Needed: a piece that stops a toothed belt from sinking off its pulley. The pulley turns about a vertical axis in a robot's shoulder. The belt is 9 mm wide and runs on a 10.5 mm face.

All diameters are about the pulley's axis. The teeth are 85.2 mm over their tips and 82.6 mm at the groove floors, and the belt's back runs at 87.5 mm. Below the teeth the pulley steps in to a 65 mm hub. The aluminium step between them is where you can fix the piece. The housing's fixed floor lies 3.25 mm below that step, and its wall is at 99 mm diameter. The belt weighs little and only leans on the piece. Dry indoor air, 400 a year.

Only 3.25 mm separates the turning step from the fixed floor, so the flange has to be thin and have nothing under it. It is a flat ring of 1.5 mm stainless 304, laser cut, which leaves a gap of 1.75 mm. A 2 mm screw head below it would strike the floor. The four M2 screws are therefore countersunk, and their cones go 1 mm into the sheet.

At 90 mm outside, the ring stands 1.2 mm beyond the belt's back, so the belt can't slip past its edge, and it stays 4.5 mm from the housing's wall. The 65.4 mm bore centres it on the hub.

The screws sit on a 75 mm circle. Their threads then leave 2.8 mm of metal to the groove floors, and their heads clear the bore by 2.5 mm. Stainless needs no coating that a belt could rub off.

CAD program (OpenSCAD, mm):

```openscad
// Shoulder flange.

$fn = 192;

CLEAR = 2.4;  // M2
SUNK_HEAD = 2.24;  // ISO 10642, times the thread
SHOULDER_FLANGE = [90, 75, 65.4];  // outside, bolt circle, bore
BELT_FLANGE_T = 1.5;
eps = 0.01;

module bolt_circle(d, count, start = 0) {
    for (k = [0 : count - 1])
        rotate([0, 0, start + 360 * k / count])
            translate([d / 2, 0, 0])
                children();
}

// A screw hole up from z = 0, with its head sunk into the underside
module countersink(size, depth) {
    sink = (SUNK_HEAD * size - CLEAR) / 2;

    translate([0, 0, -eps])
        cylinder(d = CLEAR, h = depth + 2 * eps);
    translate([0, 0, -eps])
        cylinder(r1 = CLEAR / 2 + sink + eps, r2 = CLEAR / 2, h = sink + eps);
}

module flange(sizes) {
    difference() {
        linear_extrude(BELT_FLANGE_T)
            difference() {
                circle(d = sizes[0]);
                circle(d = sizes[2]);
            }
        bolt_circle(sizes[1], 4, 45)
            countersink(2, BELT_FLANGE_T);
    }
}

flange(SHOULDER_FLANGE);
```
